Datum: floor under the drive axle; x left, y rearward, z up, mm.
- An upright at y −130 on the robot's left. It backs the 1 mm seam between front and rear covers, and holds both.
- Covers: 4 thick; outer half width at the seam 278 at z 260, 271 at 470, 264 at 610, 253 at 760, 240 at 875, 230 at 935.
- M4 cover screws, square to the skin: 18 ahead of the seam at z 300, 570, 780, 886; 18 behind it at z 340, 610, 820, 916.
- Stands on the floor plate, z 260.
- Tank shelf: underside z 490, outer face x 210.5. It needs support at this edge, for at most 240 N. The top deck at z 850 reaches x 210.
- A battery 366 wide is lowered past it, centred on x 0.
- Damp air. 1,500 a year.

One laser-cut S235 sheet, 3 mm thick, does all three jobs. Its outer edge follows the covers 0.4 mm behind their inner face, so between the tabs it closes the seam from inside. Eight tabs, 20 mm high, are bent out of the same sheet, four forward and four back, each lying flat under its screw. Each needs a notch 26 mm high in the edge: there the bend stands about 2 mm behind the covers, with an open slot of 3 mm above and below the tab, so splashes can pass the seam at the tabs. Soft closed-cell foam tape, 5 mm wide and 3 mm thick, must therefore be stuck over each bend after coating, along the notch's full 26 mm; the covers press it shut. A 3 mm tab holds too little M4 thread, so each has a 6 mm hole for a weld nut's collar.

Above z 490 the inner edge is at x 212, just clear of shelf and top deck. At the shelf a ledge reaches in to x 195. That supports the shelf's edge and still leaves 12 mm beside the battery. Where the ledge joins the rib it is 27 mm deep: 240 N at its tip gives 240 × 17/(3 × 27²/6) = 11 MPa. Below it the edge slants back to x 232. The rib is welded to the floor plate and coated with the frame.

The model, in build123d:

```python
"""Left seam rib."""

import math
from functools import cache
from build123d import *

WALL = 4
SPLIT_Y = -130  # front and rear mouldings meet at the widest line
DRAFT = 1
FRONT = [(170, 170, 279, 380, 122, 3.1), (300, 300, 277, 385, 132, 3.1), (470, 470, 271, 385, 160, 3.0), (610, 610, 264, 378, 190, 2.9), (750, 760, 253, 364, 220, 2.75),
         (850, 875, 240, 348, 228, 2.65), (900, 935, 230, 337, 228, 2.6), (924, 963, 223, 327, 225, 2.6), (942, 980, 213, 311, 218, 2.65), (956, 990, 196, 285, 215, 2.7),
         (978, 996, 147, 205, 155, 2.7), (992, 999, 85, 110, 82, 2.7), (1000, 1000, 16, 16, 12, 2.5)]
REAR = [(170, 170, 279, 425, 130, 3.2), (300, 300, 277, 428, 135, 3.2), (470, 470, 271, 427, 140, 3.2), (610, 610, 264, 422, 145, 3.2), (755, 760, 253, 414, 150, 3.2),
        (865, 875, 240, 404, 150, 3.2), (922, 935, 230, 396, 150, 3.2), (946, 963, 223, 388, 148, 3.2), (962, 980, 213, 374, 144, 3.2), (972, 990, 196, 350, 136, 3.2),
        (984, 996, 147, 255, 110, 3.0), (993, 999, 85, 135, 70, 2.8), (1000, 1000, 16, 16, 12, 2.5)]
FLANK_BOW = 4
SCOOP_TOP, SCOOP_DEEPEST, SCOOP_FOOT, SCOOP_DEPTH = 842, 790, 640, 34
SCOOP_HALF_TOP, SCOOP_HALF_FOOT, SCOOP_BLEND = 124, 84, 40


def ease(t):
    t = min(max(t, 0), 1)
    return t * t * (3 - 2 * t)


def row_at(rows, v):
    """The ring at v (row number and fraction), on curves through the rows that never overshoot them."""
    steps = [math.dist((a[0], a[3]), (b[0], b[3])) for a, b in zip(rows, rows[1:])]
    if rows is REAR:
        steps = [math.dist((a[0], a[3]), (b[0], b[3])) for a, b in zip(FRONT, FRONT[1:])]
    rates = [[(q - p) / h for p, q in zip(a, b)] for a, b, h in zip(rows, rows[1:], steps)]
    slopes = [rates[0], *([2 * p * q / (p + q) if p * q > 0 else 0 for p, q in zip(a, b)] for a, b in zip(rates, rates[1:])), rates[-1]]
    k = min(max(int(v), 0), len(steps) - 1)
    t, h = v - k, steps[k]
    return [(1 + 2 * t) * (1 - t) ** 2 * a + t * (1 - t) ** 2 * h * p + t * t * (3 - 2 * t) * b + t * t * (t - 1) * h * q
            for a, b, p, q in zip(rows[k], rows[k + 1], slopes[k], slopes[k + 1])]


def scoop(x, z):
    """How deep the front skin is hollowed at x and z; only near its middle, so not at this rib."""
    along = min(max((z - SCOOP_FOOT) / (SCOOP_DEEPEST - SCOOP_FOOT), 0), 1.2)
    half = SCOOP_HALF_FOOT + (SCOOP_HALF_TOP - SCOOP_HALF_FOOT) * math.sin(along * math.pi / 2.4)
    return SCOOP_DEPTH * along ** 1.25 * ease((SCOOP_TOP - z) / (SCOOP_TOP - SCOOP_DEEPEST)) * ease((half - abs(x)) / SCOOP_BLEND)


def skin_point(way, u, v):
    """A point of the front (way -1) or rear (1) skin: u runs from the middle (0) over the corner (0.8) to the widest line (1), v up the rows."""
    z_end, z_side, half, reach, corner, n = row_at(FRONT if way < 0 else REAR, v)
    turn = min(abs(u) / 0.8, 1) * math.pi / 2
    a, b = 0.55 * math.sin(turn), math.cos(turn)
    size = (a ** n + b ** n) ** (1 / n)
    out = (reach - corner + corner * b / size) if abs(u) <= 0.8 else (reach - corner) * (1 - abs(u)) / 0.2
    lean = out * math.tan(math.radians(DRAFT)) + FLANK_BOW * (out / 250) ** 2
    x = math.copysign(a / size * (half - lean * half / 250), u)
    share = out / reach
    z = z_side + (z_end - z_side) * (0.2 * share + 0.8 * share * abs(share))
    return Vector(x, SPLIT_Y + way * out + (scoop(x, z) if way < 0 else 0), z)


def skin_normal(way, u, v):
    across, up = skin_point(way, u + 0.002, v) - skin_point(way, u - 0.002, v), skin_point(way, u, v + 0.01) - skin_point(way, u, v - 0.01)
    return across.cross(up).normalized() * -way


def on_skin(way, x=None, y=None, z=None):
    """The point of the skin with two given coordinates (x >= 0), and its outward normal."""
    wanted = [(k, c) for k, c in enumerate((x, y, z)) if c is not None]
    miss = lambda u, v: [tuple(skin_point(way, u, v))[k] - c for k, c in wanted]
    u, v = min(((i / 20, j / 4) for i in range(21) for j in range(48)), key=lambda p: math.hypot(*miss(*p)))
    for _ in range(12):
        (p, q), (pu, qu), (pv, qv) = miss(u, v), miss(u + 1e-4, v), miss(u, v + 1e-4)
        a, b, c, d = (pu - p) / 1e-4, (pv - p) / 1e-4, (qu - q) / 1e-4, (qv - q) / 1e-4
        u, v = u - (d * p - b * q) / (a * d - b * c), v - (a * q - c * p) / (a * d - b * c)
    return skin_point(way, u, v), skin_normal(way, u, v)


SEAM_TABS = {"front shell": (-1, (300, 570, 780)), "rear shell": (1, (340, 610, 820)), "shield": (-1, (886,)), "rear cap": (1, (916,))}
TAB_REACH = 18
TAB_H = 20
TAB_PLAY = 0.15


def facing(y, way=1):
    """An upright plane at y that faces way along y; its sketch axes are x and z (z runs down when way is 1)."""
    return Plane((0, y, 0), (1, 0, 0), (0, way, 0))


@cache
def seam_screws(cover):
    """Where that cover's screws stand on the skin, with its normal there."""
    way, heights = SEAM_TABS[cover]
    seats = [on_skin(way, y=SPLIT_Y + way * TAB_REACH, z=z) for z in heights]
    return [(Vector(s * p.X, p.Y, p.Z), Vector(s * n.X, n.Y, n.Z)) for p, n in seats for s in (-1, 1)]


FLOOR_Z = 255
FLOOR_T = 5


def outline(plane, corners, r=0):
    with BuildSketch(plane) as sketch:
        Polygon(*corners, align=None)
        if r:
            fillet(sketch.vertices(), r)
    face = sketch.sketch.face()
    return face if face.normal_at().dot(plane.z_dir) > 0 else -face


def bent(plane, path, t):
    """The section of a sheet of thickness t, bent along the middle line path with an inner radius of t."""
    path = [Vector(p) for p in path]
    ways = [(b - a).normalized() for a, b in zip(path, path[1:])]
    sides = [Vector(-w.Y, w.X) for w in ways]
    mitres = [sides[0], *((a + b) / (1 + a.dot(b)) for a, b in zip(sides, sides[1:])), sides[-1]]
    with BuildSketch(plane) as section:
        Polygon(*[p - m * t / 2 for p, m in zip(path, mitres)], *[p + m * t / 2 for p, m in zip(path, mitres)][::-1], align=None)
        for p, m, a, b in zip(path[1:], mitres[1:], ways, ways[1:]):
            inward = m * math.copysign(t / 2, a.cross(b).Z)
            fillet(section.vertices().sort_by_distance(p + inward)[0], t)
            fillet(section.vertices().sort_by_distance(p - inward)[0], 2 * t)
    return section.sketch


def holes(plane, depth, *sets):
    """Round holes through depth on each side of plane: sets of (diameter, places)."""
    return [Solid.make_cylinder(d / 2, 2 * depth, Plane(plane.from_local_coords((x, y, -depth)), plane.x_dir, plane.z_dir)) for d, spots in sets for x, y in spots]


def windows(plane, depth, *sets):
    """Openings through depth on each side of plane: (x, y, width, height, corner radius)."""
    with BuildPart() as cuts:
        with BuildSketch(plane):
            for x, y, w, h, r in sets:
                with Locations((x, y)):
                    RectangleRounded(w, h, r) if r else Rectangle(w, h)
        extrude(amount=depth, both=True)
    return cuts.part


FLOOR_TOP = FLOOR_Z + FLOOR_T
NUT_HOLE = {4: 6, 5: 7, 6: 8}  # for the collars of DIN 929 weld nuts
SHELF_Z = 490
WALL_T = 3
RIB_FOOT_X, RIB_X, RIB_TOP = 232, 212, 932
RIB_LEDGE_X, RIB_LEDGE_H = 195, 8  # the tip of the ledge under the shelf
side = 1

edge = [p - n * (WALL + 0.4) for p, n in (on_skin(-1, y=SPLIT_Y - 2, z=z) for z in (*range(FLOOR_TOP, 840, 60), 860, 900, RIB_TOP))]
with BuildPart() as rib:
    corners = [(RIB_FOOT_X, FLOOR_TOP), (edge[0].X, FLOOR_TOP), *((p.X, p.Z) for p in edge[1:]), (RIB_X, edge[-1].Z), (RIB_X, SHELF_Z),
               (RIB_LEDGE_X, SHELF_Z), (RIB_LEDGE_X, SHELF_Z - RIB_LEDGE_H), (RIB_FOOT_X, SHELF_Z - 50)]
    extrude(outline(facing(SPLIT_Y, -1), corners), WALL_T / 2, both=True)
    fillet(rib.edges().filter_by(Axis.Y).sort_by_distance((RIB_X, SPLIT_Y, SHELF_Z))[0], WALL_T / 2)
    for cover in SEAM_TABS:
        for seat, normal in seam_screws(cover)[1::2]:
            middle, up = seat - normal * (WALL + TAB_PLAY + WALL_T / 2), Vector(-normal.Z, 0, normal.X).normalized()
            out, along = Vector(up.Z, 0, -up.X), normal.cross(up).normalized()
            corner = middle + along * (SPLIT_Y - middle.Y) / along.Y
            section = Plane(corner, out, up)
            add(windows(Plane(corner, out, (0, 1, 0)), WALL_T, (0, 0, 4 * WALL_T, TAB_H + 2 * WALL_T, 0)), mode=Mode.SUBTRACT)
            tip = section.to_local_coords(middle + (middle - corner).normalized() * 10)
            extrude(bent(section, [(-3 * WALL_T, 0), (0, 0), (tip.X, tip.Y)], WALL_T), TAB_H / 2, both=True)
            add(holes(Plane(middle, z_dir=normal), WALL_T, (NUT_HOLE[4], [(0, 0)])), mode=Mode.SUBTRACT)
    if side < 0:
        mirror(about=Plane.YZ, mode=Mode.REPLACE)

result = rib.part
```
